A toy robot's hollow left arm is split lengthwise, and this inner half hangs the arm on the body and takes its drive, 200,000 a year. From the shoulder axis and the outer face of the body's collar, a greased sleeve with a 10.15 mm bore ends 6.8 mm inside, followed by a 3 mm thick lever with a 6.9 mm square hole turned 8.2 degrees; two pockets in the collar, ahead of and behind the axis, have 7.65 mm radius, span 79 degrees each and start 3.2 mm inside. The arm's split plane is 7.7 mm outside, where a hand 20.2 mm across with a 22 x 1.2 mm flange points forward, 6.9 below the axis and with its flange 41 ahead; the arm swings 21 degrees each way, and a child may push the fingertip, 60 mm out, with 10 N. The outer half has a 6.8 mm spigot on the shoulder axis, which reaches 4 mm past the split plane, and a boss for a 2.3 mm tapping screw 26.5 ahead of the axis and 6.9 below it; another 2.3 mm tapping screw holds the lever, through a 1.2 mm floor behind its square hole.

The bearing, the drive and the stops all meet at the shoulder, so I mould them in one piece with this half of the arm, in ABS.

A journal 9.9 mm across runs in the sleeve with about 0.25 mm of play. It is hollow, with a 1.5 mm wall, and its bore also takes a spigot from the outer half. At its end a 6.8 mm square key enters the lever, and a pilot hole in the key takes the lever's screw.

Two lugs of 7.4 mm radius and 36 degrees stand in the pockets. They leave (79 - 36)/2 = 21.5 degrees each way, just past the stroke. At the stop, 10 N at 60 mm gives 600/(2 x 6.2) = 48 N on each lug, about 7 MPa.

The forearm is a shell of about 1.5 mm. Half a groove at the wrist traps the hand's flange when the arm is closed. A screw well on the inner side keeps the screw out of sight. The half is injection moulded and drawn sideways, along the journal.

The part in CadQuery (millimetres):

```python
"""Arm inner left. The origin is on the shoulder axis in the arm's split plane, 7.7 mm outside the collar's face; x points outward, y to the rear, z up."""

import math
import cadquery as cq

WALL = 1.5
DRAFT = 1.0  # degrees; ribs, bosses and bores take half
SLOPE = math.tan(math.radians(DRAFT))
PLAY = 0.2  # between mouldings
SEAM = 0.05  # each half stands this far off its parting plane
PILOT_D = 1.9
CLEAR_D = 2.6
WELL_D = 5.0
TUBE_D = 7.6
FAR = 200  # beyond every piece
SHOULDER_Y = -2
COLLAR_X = 36.3
JOURNAL_D, SLEEVE_X = 9.9, 29.5  # shoulder bearing
LUG_ARC = 18
LUG_R = 7.4
LUG_X = 33.3
ARM_X = 44  # plane of the arm's seam
BARREL_D, BARREL_OUT, CAP_D, CAP_OUT = 19.6, 5.2, 10.5, 6.4
BARREL_IN = COLLAR_X + 0.3 - ARM_X
UPPER_ARM, ELBOW_BEND, UPPER_ARM_D = 17, 24, 9.4
ELBOW = (0, -UPPER_ARM * math.cos(math.radians(ELBOW_BEND)), -UPPER_ARM * math.sin(math.radians(ELBOW_BEND)))
FOREARM = ((5.7, 1.2), (7.6, 5), (10.1, 10.5), (12.2, 16), (13.2, 21.5), (12.8, 25.5), (11.8, 28.5))  # radius, from the elbow
WRIST, FOREARM_LINES, ARM_SCREW = FOREARM[-1][1], ((12.2, 16), (13.2, 22)), 11
HAND_D, HAND_FLANGE_D, HAND_FLANGE_T, HAND_SUNK = 20.2, 22, 1.2, 2.9
KEY_W = 6.8
LEVER_T = 3
LEVER_L = 14
LEVER_X, LEVER_LEAN = SLEEVE_X - PLAY - LEVER_T, math.degrees(math.asin(-SHOULDER_Y / LEVER_L))  # the lever leans back, so that its pin stands 2 mm behind the shoulder axis
DOWN = (0, 0, -1)
INWARD, OUTWARD = (-1, 0, 0), (1, 0, 0)


def peg(at, way, length, d, slope=SLOPE / 2):
    """A round peg, boss or hole, d across at its start; it narrows by the slope."""
    if slope:
        return cq.Solid.makeCone(d / 2, d / 2 - slope * length, length, cq.Vector(*at), cq.Vector(*way))
    return cq.Solid.makeCylinder(d / 2, length, cq.Vector(*at), cq.Vector(*way))


def boss(tip, way, length, d):
    """A boss that is d across at its tip, and grows toward its root."""
    return peg(tip, way, length, d, -SLOPE / 2)


def shoulder_plane(x=0):
    """The plane for a shape that is turned about the shoulder's axis, with its heights outward from x."""
    return cq.Plane(origin=(x, 0, 0), xDir=(0, 1, 0), normal=DOWN)


def pilot(x, depth, d=PILOT_D):
    """The hole for a tapping screw, with its lead-in."""
    return spun([(0, -0.01), (d / 2 + 0.35, -0.01), (d / 2, 0.4), (d / 2 - 0.6 * SLOPE * depth, depth), (0, depth)], shoulder_plane(x))


def shoulder_sectors(x0, x1, radius, arc):
    """Two sectors about the shoulder's axis, fore and aft, each reaching so many degrees up and down."""
    y, z = 2 * radius * math.cos(math.radians(arc)), 2 * radius * math.sin(math.radians(arc))
    disc = peg((x0, 0, 0), OUTWARD, x1 - x0, 2 * radius, -SLOPE)
    return [
        cq.Workplane("YZ", origin=(x0, 0, 0))
        .polyline([(0, 0), (s * y, -s * z), (s * y, s * z)])
        .close()
        .extrude(x1 - x0)
        .intersect(disc)
        for s in (1, -1)
    ]


def spun(points, plane):
    """A turned shape from its (radius, height) corners; a list among them is a smooth run."""
    profile = cq.Workplane(plane).moveTo(*points[0])
    for point in points[1:]:
        if isinstance(point, list):
            profile = profile.lineTo(*point[0]).spline(point[1:], includeCurrent=True)
        else:
            profile = profile.lineTo(*point)
    return profile.close().revolve(360, (0, 0, 0), (0, 1, 0))


FOREARM_PLANE = cq.Plane(origin=ELBOW, xDir=(1, 0, 0), normal=DOWN)  # the forearm's profile lies in it


def arm_form(inset=0.0):
    """Shoulder barrel, ringed upper arm and forearm in one. The room inside ends short of the wrist."""
    r, e, out = BARREL_D / 2 - inset, 3.2 - inset, BARREL_OUT - inset
    rounded = [(r - 0.1 - e + e * math.cos(math.radians(a)), out - e + e * math.sin(math.radians(a))) for a in (0, 30, 60, 90)]
    cap = [] if inset else [(CAP_D / 2, out), [(CAP_D / 2 - 0.1, out + 0.5), (CAP_D / 2 - 0.7, CAP_OUT - 0.3), (CAP_D / 2 - 2.5, CAP_OUT)]]
    barrel = spun(
        [(0, BARREL_IN + inset), (r - 0.6, BARREL_IN + inset), (r - 0.15, BARREL_IN + inset + 0.5), (r, 0), rounded, *cap, (0, out if inset else CAP_OUT)],
        shoulder_plane(),
    )

    n = UPPER_ARM_D / 2 - inset
    ring = [] if inset else [(n, 11.2), [(n + 0.1, 11.3), (n + 0.8, 12.6), (n + 0.1, 13.9)], (n, 14)]
    upper = spun(
        [(0, 5), (n - 0.4, 5), *ring, (n, UPPER_ARM), (0, UPPER_ARM)],
        cq.Plane(origin=(0, 0, 0), xDir=(1, 0, 0), normal=cq.Vector(1, 0, 0).cross(cq.Vector(*ELBOW))),
    )

    joint = [(0, inset - 4.6), (3.8 - 0.7 * inset, 0.75 * inset - 3.2)]
    wall = [(radius - inset * (1.15 if at < 12 else 1), at) for radius, at in FOREARM]
    if inset:
        wall = [*wall[:-2], (wall[-2][0], WRIST - HAND_SUNK - 1.6)]
    forearm = spun([joint[0], (1.5, joint[0][1]), [joint[1], *wall], (0, wall[-1][1] + (0 if inset else 0.7))], FOREARM_PLANE)
    return barrel.union(upper).union(forearm)


def forearm_spot(x, reach):
    return x, ELBOW[1] - reach, ELBOW[2]


def wrist_seat():
    """The bore that takes the hand and its flange."""
    groove, bore, root = HAND_FLANGE_D / 2 + 0.15, HAND_D / 2 + 0.15, WRIST - HAND_SUNK
    lean = 0.1  # of the groove's faces, for draft
    return spun([(0, root - 2), (bore - 0.6, root - 2), (bore - 0.6, root - 0.1 - lean), (groove, root - 0.1), (groove, root + HAND_FLANGE_T + 0.1),
                 (bore, root + HAND_FLANGE_T + 0.1 + lean), (bore, WRIST + 1), (0, WRIST + 1)], FOREARM_PLANE)


def arm_shell():
    shell = arm_form()
    for r, at in FOREARM_LINES:
        shell = shell.cut(spun([(r + 0.3, at - 0.5), (r - 0.35, at), (r + 0.3, at + 0.5)], FOREARM_PLANE))
    return shell.cut(arm_form(WALL)).cut(wrist_seat())


def arm_inner():
    end, seat = LEVER_X - 0.1 - ARM_X, SLEEVE_X - PLAY - ARM_X
    inner_side = cq.Workplane("YZ", origin=(-FAR, 0, 0)).rect(2 * FAR, 2 * FAR).extrude(FAR - SEAM)
    half = (
        arm_shell()
        .intersect(inner_side)
        .union(peg((seat, 0, 0), OUTWARD, BARREL_IN - seat + 0.5, JOURNAL_D, -SLOPE / 2))
        .union(peg((BARREL_IN + 0.5, 0, 0), OUTWARD, -BARREL_IN - 1, JOURNAL_D))
    )
    for stop in shoulder_sectors(LUG_X - ARM_X, BARREL_IN + 0.5, LUG_R, LUG_ARC):  # stops
        half = half.union(stop)
    key = (
        cq.Workplane("ZY", origin=(seat, 0, 0))
        .rect(KEY_W, KEY_W)
        .extrude(seat - end, taper=DRAFT / 2)
        .rotate((0, 0, 0), (1, 0, 0), -LEVER_LEAN)
    )
    return (
        half.union(key)
        .cut(peg((0, 0, 0), INWARD, -seat - 2, JOURNAL_D - 2.8))
        .cut(pilot(end, 6))
        .union(arm_form(WALL / 2).intersect(boss(forearm_spot(0, ARM_SCREW), INWARD, 12, TUBE_D - 0.4)))
        .cut(boss(forearm_spot(-WALL, ARM_SCREW), INWARD, 14, WELL_D))
        .cut(peg(forearm_spot(1, ARM_SCREW), INWARD, 4, CLEAR_D, 0))
    )


result = arm_inner()
```
